A clamp's hard land may miss the thinner pieces of a sectioned punch, so something yielding should reach them first. It lives in a channel 6.5 mm wide and 5.4 mm deep in the jaw's face. Small washers in the channel, with their inner edges 69 mm either side of mid-length, block its ends. At full grip the tang stands 6.2 mm from the channel's floor on one jaw, and 6.0 mm on the other; the same part should serve both. Punches slide along it from either end, wet with oil. 3,000 a year.

Urethane of 80 Shore A stands oil and rubbing, and gives enough to let the hard land take over. The nose is a half round of 3 mm radius that stands 6.5 mm above the channel's floor. It is squeezed 0.3 mm on one jaw and about 0.5 mm on the other, 5 to 8% of its 6.5 mm height.

The bar is 6 mm wide in a 6.5 mm channel. The spare width and the round nose give the rubber somewhere to go, since it changes shape but hardly volume. The flat back is bonded to the channel's floor.

At 137 mm it fits between the washers with 0.5 mm at each end. Both ends are cut at 45°, so a sliding punch rides up instead of catching. The cost is a nose only 124 mm long: pieces beyond it aren't touched. With one section throughout, it is simply sawn from profile, and no mould is needed.

The part in build123d (millimetres):

```python
"""Pressure bar. Urethane of 80 Shore A, squeezed 0.3 to 0.5 before the land bears: it holds the thinner pieces of a sectioned punch.

It is bonded into its channel; a screw at each end keeps a sliding punch from dragging it out.

x = 0 is the plane of the hard land, 0.8 before the jaw's face. CHANNEL_DEPTH is counted from there to the channel's floor; the nose points to -x.
z runs along the bar from its mid-length."""

from math import radians, tan
from build123d import *

CHANNEL_DEPTH = 6.2
BAR_L, BAR_W, BAR_NOSE, BAR_MITRE = 137, 6, 0.3, 45

side = BAR_W / 2
with BuildPart() as bar:
    with BuildSketch():
        with BuildLine():
            nose = CenterArc((side - BAR_NOSE, 0), side, 90, 180)
            Polyline(nose @ 1, (CHANNEL_DEPTH, -side), (CHANNEL_DEPTH, side), nose @ 0)
        make_face()
    extrude(amount=BAR_L / 2, both=True)
    for way in (1, -1):
        split(bisect_by=Plane((CHANNEL_DEPTH, 0, way * BAR_L / 2), z_dir=(tan(radians(BAR_MITRE)), 0, -way)))

result = bar.part
```
